Three surge cartridges stand side by side and share one common point. This part links their three lower sockets inside an insulating housing.

Datum: the centre of the middle socket, and the housing wall behind the part.

- Sockets: spring clips at -18, 0 and 18 mm. Each has a foot 6 mm high with a 1.6 mm hole at its centre, and a tab 5 mm wide and 0.8 mm thick that runs from 3 to 11 mm below the centre. The connection is made at the tab.
- Housing: end stops at 25 mm either side, a floor 11.2 mm below the centres, a ceiling 3.1 mm above. From 3.2 mm below the centres down to the floor, a front wall leaves 2.5 mm for this part and the tabs together.
- Cartridges pull each clip forward with up to 35 N and push it back when plugged in.
- Surge between any two sockets: 40 kA, 8/20 µs, about 22,400 A²s.
- Air reaches 70 °C.
- 100,000 are needed a year.

A flat blank does the whole job: copper, stamped 1.5 mm thick and tinned. With the 0.8 mm tabs it fills the 2.5 mm slot to 0.2 mm. The wall behind then takes the push of plugging in, and the wall in front takes the pull.

The bar is 6 mm high, to back the clips' feet. Its smallest section, between sockets, is 6 × 1.5 = 9 mm², which the surge warms by only 1 to 2 K.

Under each socket a tooth, 7 mm wide and 8 mm long, carries the clip's tab with 1 mm to spare at each side. A bar of full height throughout would hold about 3 g more copper, which the current does not need.

A 1.6 mm hole at each centre lines up with the clip's own, so one jig pin sets both for welding. The holes sit above the teeth, where the section is larger, and take nothing from the 9 mm². The ends stop 0.2 mm short of the housing's stops, which keeps the sockets in line with their blades.

CAD program (build123d, mm):

```python
"""Bus bar. The star point of the three cartridges, with a tooth for each clip's tab.

Drawn where it sits in the housing, y forward and z up: the middle socket's centre is at x = 0, z = 17.7, and the wall behind the bar at y = 15.4.
"""

from build123d import *

PITCH = 18
POLES = (-PITCH, 0, PITCH)
HEIGHT = 90
MIDDLE = HEIGHT / 2
SOCKET_Z = 27.3  # from the housing's middle down to the lower sockets
CLIP_W = 6
CLIP_TAB = 8
JIG_HOLE = 1.6
EAR_HALF = 6.8
BUS_HALF, TOOTH_HALF = PITCH + EAR_HALF, 3.5
BUS_Z = (MIDDLE - SOCKET_Z - CLIP_W / 2, MIDDLE - SOCKET_Z + CLIP_W / 2)
TOOTH_Z = BUS_Z[0] - CLIP_TAB
STRAP_T, STRAP_Y = 1.5, 15.5
STRAP_FRONT = STRAP_Y + STRAP_T


def outline(corners, mode=Mode.ADD):
    """A polygon; a third number at a corner is its radius."""
    face = Face(Wire.make_polygon([corner[:2] for corner in corners]))
    for u, v, r in [corner for corner in corners if len(corner) == 3]:
        face = face.fillet_2d(r, [face.vertices().sort_by_distance((u, v))[0]])
    add(face, mode=mode)


def rear(y):
    """The plane of a sketch in x and z; it extrudes backward, toward the wall behind the bar."""
    return Plane.XZ.offset(-y)


BUS_OUTLINE = [
    (BUS_HALF, BUS_Z[0], 0.8), (BUS_HALF, BUS_Z[1], 0.8), (-BUS_HALF, BUS_Z[1], 0.8), (-BUS_HALF, BUS_Z[0], 0.8),
    *[(x + s * TOOTH_HALF, z, 0.8) for x in POLES for s, z in ((-1, BUS_Z[0]), (-1, TOOTH_Z), (1, TOOTH_Z), (1, BUS_Z[0]))]]
BUS_HOLES = [(x, MIDDLE - SOCKET_Z) for x in POLES]
corners = BUS_OUTLINE
holes = BUS_HOLES

with BuildPart() as bar:
    with BuildSketch(rear(STRAP_FRONT)):
        outline(corners)
        with Locations(*holes):
            Circle(JIG_HOLE / 2, mode=Mode.SUBTRACT)
    extrude(amount=STRAP_T, dir=(0, -1, 0))

result = bar.part
```
